On a ball screw, a locknut has to clamp a set of thrust bearings, and something must stand between the two.

The datum is the rear face of the bearing set. The screw is 25 mm across here. Its M25 x 1.5 thread begins 1 mm behind the datum and ends 18 mm behind it. The locknut is 38 mm outside and 12 mm long, and should sit wholly on thread. The bearing's inner ring is 25 mm inside and 39.5 mm outside; its seal and outer ring stand still, and must not be rubbed. All this turns at up to 246 rpm inside a fixed bore of 48 mm.

Pressing doesn't load the part beyond the nut's clamping. When the ram runs into its rear stop, though, 30 kN goes from locknut to bearings through it. It lives in a space that breathes through a filter. We need 300 a year.

The thread stops 1 mm short of the bearings, so a locknut alone would run out of thread before it clamped them. A spacer 4 mm long bridges that. The nut then sits from 4 to 16 mm behind the bearings, all of it on thread, with some to spare at both ends.

The outside is 34 mm, well within the inner ring's 39.5, so it can't rub on the seal. With 0.3 mm edges and a bore of 25.1 mm, the face has 381 mm². At the rear stop it carries 30,000 / 381 = 79 N/mm² besides the clamping, which is light work for C45 without hardening.

It is parted from bar, and both faces are ground parallel. A wedge-shaped spacer would make the nut pull on one side and bend the screw. The bore is 0.1 mm over the screw's size and slides on freely.

The model, in FreeCAD:

```python
"""Bearing spacer. Z = 0 is its face at the locknut, 4 mm behind the rear face of the bearing set; Z runs toward the bearings."""

import FreeCAD as App
import Part
from FreeCAD import Vector

SMALL_EDGE = 0.3
THRUST_BORE = 25
SPACER_T = 4
COLLAR_D = 34
BEARING_SPACER = (THRUST_BORE + 0.1, COLLAR_D, SPACER_T, SMALL_EDGE)  # bore, outside, length, edge


def turn(*outline):
    """Revolves an outline of (diameter, z) about Z."""
    points = [Vector(d / 2, 0, z) for d, z in outline]
    half = Part.Face(Part.makePolygon(points + points[:1]))
    return half.revolve(Vector(0, 0, 0), Vector(0, 0, 1), 360)


def ring(bore, d, z0, z1, edge=0.0):
    """A ring or disc with its outer edges broken."""
    outside = [(d - 2 * edge, z0), (d, z0 + edge), (d, z1 - edge), (d - 2 * edge, z1)] if edge else [(d, z0), (d, z1)]
    return turn((bore, z0), *outside, (bore, z1))


def plain_ring(hole, d, length, edge=0.0):
    return ring(hole, d, 0, length, edge)


result = plain_ring(*BEARING_SPACER)
Part.show(result)
```
